This half-case covers and cools one motor controller on a drone's arm. An identical half closes the other side.

Datum: centre of the board's outer face; x toward the motor, y outward, z up.
- Board 94 × 66 mm. M4 screws at x = −37 and 26, z = ±22 pass through case and board into the arm.
- About 20 W leaves through two areas, each 12 × 34 mm, at x = 0.3 and 27.7, under soft pads 1 mm thick.
- The halves meet on a gasket at y = −46.3.
- At x = −54 a sealed arm tube enters; the two halves together leave it 58 × 63 mm.
- The motor end is open. Its walls end near x = 58, at the seam 56 mm from the motor's axis at x = 114, y = −47; only beyond y = −7 do they reach farther, and there they keep 67 mm from that axis. Foam 5 mm thick closes this end round the leads.
- A lamp on the board must shine out at the end away from the motor.
- Rotor wash, rain and pesticide. 160,000 a year.

The case has to carry heat as well as keep water out, so it is aluminium. At 160,000 a year it is die-cast in A380, with 2 mm walls and 1.5° of draft.

Two flat bosses inside stop 0.8 mm from the board and squeeze each pad by a fifth. Through pads of 3 W/m·K, 20 W across 816 mm² costs only 20 × 0.0008/(3 × 0.000816) = 6.5 K. Seven fins, 6 mm high, stand outside over the same area.

Four small pillars meet the board at its screws, so the screws that hold the case also set the pads' squeeze. Two of the pillars would stand only 0.3 mm from the boss at x = 27.7, and die steel that thin would soon break, so both gaps are filled to the boss's height. The four screw holes lead from the wet outside to the board, so each screw has a sealing washer under its head: a stainless ring 1 mm thick with EPDM bonded inside it. The steel carries the head, which keeps the pillars tight on the board. The fins beside the screws stand almost 12 mm apart, room enough for the washer, and an M4 × 16 screw still reaches 8 mm into the arm.

The tube's notch is symmetrical about the middle, so the same casting turned over makes the other half. A 24 mm window in the far corner lets the lamp shine out, and takes a glued lens. The window and the open end lean by about 3°, so that the die's halves shut on each other without scraping.

The part in CadQuery (millimetres):

```python
"""Controller case. The origin is on the motor's axis, midway between the halves; the brief's datum is at (-114, 47, 0)."""

import math
import cadquery as cq

POD_CANT, NECK_X = 5, -140  # the arm's axis leans by POD_CANT and crosses z = 0 at NECK_X
CASE_END, CASE_MOUTH, CASE_HALF, CASE_Y, CASE_CLEAR_R, FIN_Y = -168, -56, 38.5, 52, 67, 58
CASE_FRONT = -30  # end of the plan before the mouth is cut
SEAM_GAP = 1.4
TUBE_NOTCH_R = 29
FIN_LEVELS = (-29, -15, -7.5, 0, 7.5, 15, 29)
ESC_X = -114
ESC_Y = 47
ESC_SCREWS = [(x, z) for x in (-151, -88) for z in (-22, 22)]
FET_COLUMNS, FET_ROWS, GAP_PAD_T = (0.3, 27.7), (12, 0, -12), 1  # on the board: low and high transistors, each column under a gap pad
SHUT_OFF = 3  # lean of notches and windows, where a mould's halves shut on each other


def tan(degrees):
    return math.tan(math.radians(degrees))


GAP_PAD = (12, FET_ROWS[0] - FET_ROWS[-1] + 10)


def case_body(wall):
    plan = (
        cq.Sketch()
        .rect(2 * (CASE_HALF - wall), CASE_FRONT - CASE_END - 2 * wall)
        .vertices()
        .fillet(12 - wall)
    )
    return (
        cq.Workplane("ZX", origin=((CASE_END + CASE_FRONT) / 2, SEAM_GAP / 2 - wall, 0))
        .placeSketch(plan)
        .extrude(CASE_Y - SEAM_GAP / 2, taper=1.5)
        .faces(">Y")
        .edges()
        .fillet(6 - wall)
    )


def arm_axis_z(x):
    return (NECK_X - x) * tan(POD_CANT)


def tube_notch():
    notch = (
        cq.Sketch()
        .rect(2 * TUBE_NOTCH_R, 2 * (TUBE_NOTCH_R + arm_axis_z(CASE_END)))
        .vertices()
        .fillet(TUBE_NOTCH_R - 1)
    )
    return cq.Workplane("YZ", origin=(CASE_END, 0, 0)).placeSketch(notch).extrude(6, both=True)


def case_mouth():
    """The open end, toward the motor."""
    ahead = (
        cq.Workplane("XY")
        .box(200, 300, 120, centered=(False, True, True))
        .rotate((0, 0, 0), (0, 0, 1), -SHUT_OFF)
        .translate((CASE_MOUTH, 0, 0))
    )
    return cq.Workplane("XY").circle(CASE_CLEAR_R).extrude(50, both=True).intersect(ahead)


def screw_holes():
    """Screw holes, each sealed by a washer under the screw's head."""
    length = 6
    return (
        cq.Workplane("XZ", origin=(0, ESC_Y + length, 0))
        .pushPoints(ESC_SCREWS)
        .circle(4.4 / 2 + length * tan(2))
        .extrude(length, taper=2)
    )


def lamp_window():
    """The lamp's window, narrowing from the roof down to its sill."""
    height = CASE_Y + 1 - 38
    lean = height * tan(SHUT_OFF)
    return (
        cq.Workplane("XZ", origin=(CASE_END + 2.5, CASE_Y + 1, 0))
        .rect(15 + 2 * lean, 24 + 2 * lean)
        .extrude(height, taper=SHUT_OFF)
    )


fins = (
    cq.Workplane("ZX", origin=(-106, CASE_Y - 0.5, 0))
    .pushPoints([(z, 0) for z in FIN_LEVELS])
    .rect(2.2, 80)
    .extrude(FIN_Y - CASE_Y + 0.5, taper=3)
)

# squeeze the gap pads by a fifth
pillar_height = CASE_Y - 1.5 - (ESC_Y + 0.8 * GAP_PAD_T)
pillar_plan = (
    cq.Sketch()
    .push([(x, 0) for x in FET_COLUMNS])
    .rect(GAP_PAD[0] + 1.2, GAP_PAD[1] + 1.2)
    .reset()
    .vertices()
    .fillet(2)
)
pillars = (
    cq.Workplane("XZ", origin=(ESC_X, CASE_Y - 1.5, 0))
    .placeSketch(pillar_plan)
    .extrude(pillar_height, taper=5)
)

bosses = (
    cq.Workplane("XZ", origin=(0, ESC_Y + 4, 0))
    .pushPoints(ESC_SCREWS)
    .circle(8 / 2 + 4 * tan(3))
    .extrude(4, taper=3)
)

# fills the thin gaps between a boss and two pillars
x, z = ESC_SCREWS[-1]
filler = (
    cq.Workplane("XZ", origin=(x, CASE_Y - 1.5, 0))
    .rect(8, 2 * z)
    .extrude(pillar_height, taper=3)
)

result = (
    case_body(0)
    .cut(case_body(2))
    .union(fins)
    .union(pillars)
    .union(bosses)
    .union(filler)
    .cut(case_mouth())
    .cut(tube_notch())
    .cut(screw_holes())
    .cut(lamp_window())
)
```
